- Carries an optical sensor beside a small press, looking at the place where a block is loaded. One sits on each side of the press, 120 a year in all.
- Datum: the centre line of a 20 mm wide column with a slot for M4 nuts. The arm lies on the column's outer face.
- The sensor's axis must be 90 mm in front of the column's centre line and square to the face.
- The sensor has an M12 x 1 thread, a 19 mm collar and a lock nut. It weighs 25 g.
- Its height has to be set on site, at about 112 mm above the press plate.
- Normal classroom handling, no working load.

A 25 g sensor at 90 mm puts only 0.02 N m on the fixing, so one M4 screw in the column's slot holds it by friction. That one screw also gives the height setting: loosen it, slide the arm, tighten it. The price is that a hard knock can turn the arm, and it then has to be set again.

I cut a flat bar by laser from 5 mm 6061-T6, 114 x 24 mm with 3 mm corners, and anodise it. The 4.5 mm screw hole is 10 mm from one end. The M12 x 1 thread is 90 mm further on; five turns in the plate and the lock nut hold the sensor. The 24 mm width gives its 19 mm collar a full seat.

A slot 44 x 6 mm lies between the two holes. The outline is symmetrical about its length, so the same part serves both sides of the press.

CAD program (CadQuery, mm):

```python
"""Sensor arm."""

import cadquery as cq

CLEAR = {3: 3.4, 4: 4.5, 5: 5.5, 6: 6.6, 8: 9, 10: 11}
COLUMN_Y = 20
NEST_Y = -70

BRACKET_T = 5
SENSOR_REACH = COLUMN_Y - NEST_Y


def make_sensor_arm():
    return (
        cq.Workplane("XY")
        .center(SENSOR_REACH / 2 + 2, 0)
        .rect(SENSOR_REACH + 24, 24)
        .extrude(BRACKET_T)
        .edges("|Z")
        .fillet(3)
        .faces(">Z")
        .workplane(origin=(0, 0, BRACKET_T))
        .hole(CLEAR[4])
        .pushPoints([(SENSOR_REACH, 0)])
        .hole(12)
        .pushPoints([(SENSOR_REACH / 2, 0)])
        .slot2D(44, 6)
        .cutThruAll()
    )


result = make_sensor_arm()
```
